A hydraulic cylinder that shifts a lifter's trolley has to be anchored to the front end of the rail, and be removable. Take the cylinder's axis as datum. Its flat base is 48 mm in diameter, with two M8 threads at x = ±16. The rail offers two upright faces, 20 mm wide, from x = ±49 to ±69 and from 10 to 88 mm above the axis. Each has M8 threads at x = ±59, 24 and 74 mm above the axis. The cylinder pushes the part away from the rail with up to 11.3 kN and pulls it back with 7.7 kN. Indoor use; 20 a year.

All fixings point the same way, so the anchor can be a flat plate bolted on from the front. Six 9 mm holes take M8 screws. With the four outer ones out and the rod and hoses freed, cylinder and plate come away forwards together.

Half the push, 5.65 kN, travels 43 mm sideways from a cylinder screw to the rail's screws: 243 kN·mm. The plate is 114 mm high there, less a 9 mm hole, and 12 mm thick, which gives about 96 MPa. It will be more near the lower screws, because the axis lies 24 mm below them, so I don't go thinner.

The plate is laser cut from S355, drum-deburred and zinc plated. It is 142 mm wide across the rail's faces and tapers below them towards the cylinder. It ends 26 mm under the axis, so the whole base still has a seat. The corners are rounded to 8 mm.

The part in CadQuery (millimetres):

```python
"""Cylinder plate."""

import cadquery as cq

CLEAR = {3: 3.4, 4: 4.5, 5: 5.5, 6: 6.6, 8: 9, 10: 11, 12: 13.5}
FLANGE_T = 12
RAIL_IN = 41
RAIL_WEB_T = 8
RAIL_OUT = RAIL_IN + RAIL_WEB_T
EAR_W, EAR_Z, EAR_SCREWS = 20, (1062, 1140), (1076, 1126)
CYLINDER_Z = 1052
CYLINDER_SCREW_X = 16
SIDES = (-1, 1)


def mirrored(half):
    """The corners of an outline that is symmetric about its y axis, from those of its right half."""
    return [*half, *[(-x, y) for x, y in half[::-1]]]


CYLINDER_PLATE_SCREWS = [(side * (RAIL_OUT + EAR_W / 2), z - CYLINDER_Z) for side in SIDES for z in EAR_SCREWS]


def make_cylinder_plate():
    w = RAIL_OUT + EAR_W + 2
    return (
        cq.Workplane("XY")
        .polyline(mirrored([(30, -26), (w, 8), (w, EAR_Z[1] - CYLINDER_Z)]))
        .close()
        .extrude(FLANGE_T)
        .edges("|Z")
        .fillet(8)
        .faces(">Z")
        .workplane(origin=(0, 0, 0))
        .pushPoints([*CYLINDER_PLATE_SCREWS, *[(side * CYLINDER_SCREW_X, 0) for side in SIDES]])
        .hole(CLEAR[8])
    )


result = make_cylinder_plate()
```
